Inner housing half of a small robot's wheel drive. Datum: output-shaft axis at the joint face; −x toward the motor, depths measured inward.

- Outer half: 1.65 mm locating holes at (8.4, ±8.4) and (−6.5, ±9.4); 1.7 mm screws at (−22.9, ±5.6) reach 3.9 mm deep; 1.35 mm nose tab with a 2.8 mm hole at (13.75, 0).
- Shaft: 5.59 mm at depth 1.4, 5.45 mm at 9.3; 200 rpm, up to 10 N.
- Gear on the shaft: 9.4 mm in radius, back at depth 1.3.
- Fixed 2 mm pin at (−11.25, 0), ending at depth 7.7. Its gear, 8.1 mm in radius, presses inward with 1 N, back at depth 5.5.
- Motor along x, centred on the joint: can 20 × 15 mm, front at x = −25.2, 6 mm nose.
- Elastic motor strap: 1.2 mm thick, 5.5 mm eye, pulls toward −x from x = −32.
- Mounting plate at depth 9.3, M3 screws at (−20.7, ±8.65).
- Decks 11.5 mm above and below.
- Dusty rooms; 60,000 a year.

The half has to place two gear axes, a motor and a strap in one piece, which suits an injection moulding. ABS shrinks little, so the 11.25 mm between shaft and pin stays true. Walls are 1.0 to 1.2 mm, with 0.5° draft. The peg posts are solid and 3.3 mm thick, and the screw bosses are solid and 4.4 mm thick beyond the ends of their holes, so they lengthen the cooling and may leave sinks in the outer faces.

The shaft's boss rises to depth 1.4, which leaves its gear 0.1 mm. The pin's gear passes close to the shaft, so the boss is cut away there down to depth 6.0. The remaining 3.3 mm of full bore carries 10 / (5.6 × 3.3) = 0.5 MPa. A second boss supports the pin's end and stops its gear at depth 5.5.

The motor's nose is seated without play, since it sets the first mesh; the can has 0.1 mm all round. Pegs of 1.5 mm align the halves, and the screws form their thread in 1.36 mm holes.

The strap's hook has a sloping back to ride up. A window in the wall below its lip lets the tool form the undercut without a slide.

CAD program (CadQuery, mm):

```python
"""Gear case. The inboard half, with the pegs, and the bosses that stop the crown (the pin's gear) and the idler (the shaft's gear).

The joint face is z = 0 and +z runs inward; CROWN_Z, IDLER_Z and OUTPUT_Z count outward.
The half is closed over the shaft, then the pin, and last its pegs enter the outer half.
"""

import cadquery as cq
from math import copysign, radians, tan

DRAFT = 0.5
SLOPE = tan(radians(DRAFT))
MOUNT_X, MOUNT_Y, MOUNT_D = -20.7, 8.65, 3.1  # TT gearmotor mounting holes, from its output shaft


def both_sides(*spots):
    """Each spot and its mirror image about the x axis."""
    return [(x, side * y, *rest) for x, y, *rest in spots for side in ((1, -1) if y else (1,))]


STAGES = [(9, 28), (9, 36), (20, 25), (9, 28)]
MODULES = [0.5, 0.5, 0.5, 0.6]
PIN_X = -MODULES[1] * sum(STAGES[1]) / 2
PIN_D = 2
SHAFT_PLAY = 0.12
END_PLAY = 0.1  # at the faces of a gear stack; the crown is drawn on its boss, where its tooth force holds it
LEAD_IN, SMALL_LEAD_IN = 0.4, 0.2  # chamfers of bores, sockets, pegs and pinion ends
CROWN_Z = -5.5
CROWN_R = (6.9, 8)
IDLER_Z = -1.3
OUTPUT_Z = 4.2
SHAFT_D = 5.4
SHAFT_L = 36.6
SHAFT_SEAT_L = 6  # both ends keep those sizes without draft over this length, for the wheel and for an encoder disc
CASE_FRONT, CASE_REAR, NECK_END = 11.25, -25.2, -37.4
CASE_H, CASE_T, CASE_R, CASE_WALL, CASE_EDGE = 22.5, 9.3, 4.5, 1.2, 0.5
NECK_T = 8.6
NOSE_TAB_L, NOSE_TAB_W, NOSE_TAB_T, NOSE_HOLE_D = 5, 5, 1.35, 2.8
CASE_SCREWS = both_sides((-22.9, 5.6))
CASE_SCREW_D = 1.7
CASE_SCREW_L = 12
CASE_SCREW_SINK = 1.2
CORE_HOLES, CORE_HOLE_D, CORE_HOLE_L = both_sides((-23.6, 9.6)), 1.4, 4
PEGS = both_sides((8.4, 8.4), (-6.5, 9.4))
PEG_D = 1.5
PEG_H = 1.8
MOUNT_BOSS_R, SCREW_BOSS_R, PEG_BOSS_R, IDLER_BOSS_D = 2.6, 2.2, 1.65, 8
NUT_SEAT_H = 0.9  # height of the nut pads, which only the outer half has; here it just sets where the hole cutters start
LUG_X, LUG_W, LUG_LIP, LUG_GAP, LUG_TOP, LUG_WINDOW = -32, 5, 0.8, 10, 11.2, 2.4
LUG_RAMP, LUG_ROUND = 3.2, 1.5  # the hook's back rises from the neck and rounds over into its top
SEAT_TOP = CASE_T + NUT_SEAT_H
MOTOR_D = 20
MOTOR_AF = 15
MOTOR_PLAY = 0.1
MOTOR_NOSE_D = 6


def draft_pin(spots, z, d, length, down=False):
    """Round pins or cored holes of diameter d where they start, narrowing along their length."""
    cone = cq.Solid.makeCone(d / 2, d / 2 - length * SLOPE, length, dir=cq.Vector(0, 0, -1 if down else 1))
    return cq.Workplane(origin=(0, 0, z)).pushPoints(spots).eachpoint(lambda loc: cone.moved(loc))


def lead_in(spots, z, d, size):
    """The chamfers at the mouths of bores of diameter d, which run up from here."""
    cone = cq.Solid.makeCone(d / 2 + size, d / 2 - size, 2 * size)
    return cq.Workplane(origin=(0, 0, z)).pushPoints(spots).eachpoint(lambda loc: cone.moved(loc))


def flatted(d, across):
    """A circle with two flats that face +y and -y."""
    return cq.Sketch().circle(d / 2).rect(d + 1, across, mode="i")


def shaft_d(z):
    """The output shaft's diameter: the standard's along the seat at each end, and drafted from there toward the gear."""
    from_end = SHAFT_L / 2 - z if z > OUTPUT_Z else SHAFT_L / 2 + z
    return SHAFT_D + 2 * SLOPE * max(0, from_end - SHAFT_SEAT_L)


def case_outline(inset=0):
    return (
        cq.Sketch()
        .push([((CASE_FRONT + CASE_REAR) / 2, 0)])
        .rect(CASE_FRONT - CASE_REAR - 2 * inset, CASE_H - 2 * inset)
        .reset()
        .vertices(">X")
        .fillet(CASE_R - inset)
        .reset()
    )


def gear_room():
    """The room for the gears, round the bosses of pegs and screws."""
    plan = (
        cq.Workplane()
        .placeSketch(case_outline(CASE_WALL))
        .extrude(-1)
        .cut(cq.Workplane().pushPoints(PEGS).circle(PEG_BOSS_R).extrude(-1))
    )
    for spots, r in ((both_sides((MOUNT_X, MOUNT_Y)), MOUNT_BOSS_R), (CASE_SCREWS, SCREW_BOSS_R)):
        for x, y in spots:  # each boss runs out into the rear corner
            plan = plan.cut(
                cq.Workplane()
                .center(x + r - CASE_H / 2, y + copysign(CASE_H / 2 - r, y))
                .rect(CASE_H, CASE_H)
                .extrude(-1)
                .edges("|Z")
                .fillet(r)
            )
    return (
        plan.faces(">Z")
        .wires()
        .toPending()
        .offset2D(-CASE_EDGE)
        .offset2D(CASE_EDGE)
        .extrude(CASE_T - CASE_WALL, combine=False, taper=DRAFT)
    )


def motor_room():
    """The pocket for the can, open at the neck's end, and the seat that the two halves close on the motor's nose, without play."""
    return (
        cq.Workplane("YZ", origin=(CASE_REAR + 1, 0, 0))
        .placeSketch(flatted(MOTOR_D + 2 * MOTOR_PLAY, MOTOR_AF + 2 * MOTOR_PLAY))
        .extrude(NECK_END - CASE_REAR - 3)
        .intersect(cq.Workplane().center(CASE_REAR - 15, 0).rect(30, 30).extrude(CASE_T, taper=DRAFT))
        .union(
            cq.Workplane("YZ", origin=(CASE_REAR, 0, 0))
            .circle(MOTOR_NOSE_D / 2)
            .extrude(1.5 * CASE_WALL, both=True)
        )
    )


def lug_window():
    """The opening through which the underside of the strap's hook is moulded."""
    return cq.Workplane(origin=(LUG_X, -LUG_W / 2, MOTOR_AF / 2)).box(
        LUG_WINDOW, LUG_W, LUG_GAP - MOTOR_AF / 2, centered=False
    )


def housing_half():
    neck = (
        cq.Workplane("YZ", origin=(CASE_REAR + 1, 0, 0))
        .placeSketch(flatted(CASE_H - 0.1, 2 * NECK_T))
        .extrude(NECK_END - CASE_REAR - 2)
        .intersect(cq.Workplane().center(NECK_END + 15, 0).rect(30, 30).extrude(CASE_T, taper=DRAFT))
    )
    nose_tab = (
        cq.Workplane()
        .center(CASE_FRONT, 0)
        .rect(2 * NOSE_TAB_L, NOSE_TAB_W)
        .extrude(NOSE_TAB_T)
        .edges("|Z")
        .fillet(CASE_EDGE)
        .cut(cq.Workplane().center(CASE_FRONT + NOSE_TAB_L / 2, 0).circle(NOSE_HOLE_D / 2).extrude(NOSE_TAB_T))
    )
    hook = (  # the strap's end rides up its back and drops in under its lip
        cq.Workplane("XZ")
        .polyline([
            (LUG_X - LUG_RAMP, NECK_T),
            (LUG_X + LUG_LIP, NECK_T),
            (LUG_X + LUG_LIP, LUG_TOP),
            (LUG_X - LUG_RAMP + LUG_TOP - NECK_T, LUG_TOP),
        ])
        .close()
        .extrude(LUG_W / 2, both=True)
        .edges("|Y").edges(">Z").edges("<X")
        .fillet(LUG_ROUND)
        .edges("|Y").edges(">Z").edges(">X")
        .fillet(LEAD_IN)
    )
    return (
        cq.Workplane()
        .placeSketch(case_outline())
        .extrude(CASE_T, taper=DRAFT)
        .faces(">Z")
        .edges()
        .fillet(CASE_EDGE)
        .union(neck)
        .union(nose_tab)
        .union(hook)
        .cut(gear_room())
        .cut(motor_room())
        .cut(lug_window())
        .cut(draft_pin(both_sides((MOUNT_X, MOUNT_Y)), SEAT_TOP, MOUNT_D + 2 * SEAT_TOP * SLOPE, SEAT_TOP, down=True))
        .cut(draft_pin(CORE_HOLES, SEAT_TOP, CORE_HOLE_D, NUT_SEAT_H + CORE_HOLE_L, down=True))
    )


half, floor, idler_seat, bore = housing_half(), CASE_T - CASE_WALL, END_PLAY - IDLER_Z, shaft_d(IDLER_Z) + SHAFT_PLAY
SHAFT_SPOT, PIN_SPOT = [(0, 0)], [(PIN_X, 0)]
boss = draft_pin(SHAFT_SPOT, floor, IDLER_BOSS_D, floor - idler_seat, down=True).cut(
    cq.Workplane()  # cut back where the crown passes
    .center(PIN_X, 0)
    .rect(2 * (CROWN_R[1] + CASE_WALL), CASE_H)
    .extrude(CASE_EDGE - CROWN_Z, taper=DRAFT)
)
case = (
    half.union(boss)
    .cut(draft_pin(SHAFT_SPOT, idler_seat, bore, CASE_T))
    .cut(lead_in(SHAFT_SPOT, idler_seat, bore, LEAD_IN))
    .union(draft_pin(PIN_SPOT, floor, PIN_D + 2 * CASE_WALL, floor + CROWN_Z, down=True))
    .cut(cq.Workplane(origin=(PIN_X, 0, -CROWN_Z)).circle(PIN_D / 2).extrude(floor + CROWN_Z))
    .cut(lead_in(PIN_SPOT, -CROWN_Z, PIN_D, LEAD_IN))
    .union(draft_pin(PEGS, 0, PEG_D, PEG_H, down=True))
    .faces("<Z")
    .edges()
    .chamfer(LEAD_IN)
    .cut(draft_pin(CASE_SCREWS, 0, 0.8 * CASE_SCREW_D, CASE_SCREW_L - CASE_T + CASE_SCREW_SINK + 1.5))
    .cut(lead_in(CASE_SCREWS, 0, 0.8 * CASE_SCREW_D, SMALL_LEAD_IN))
)

result = case
```
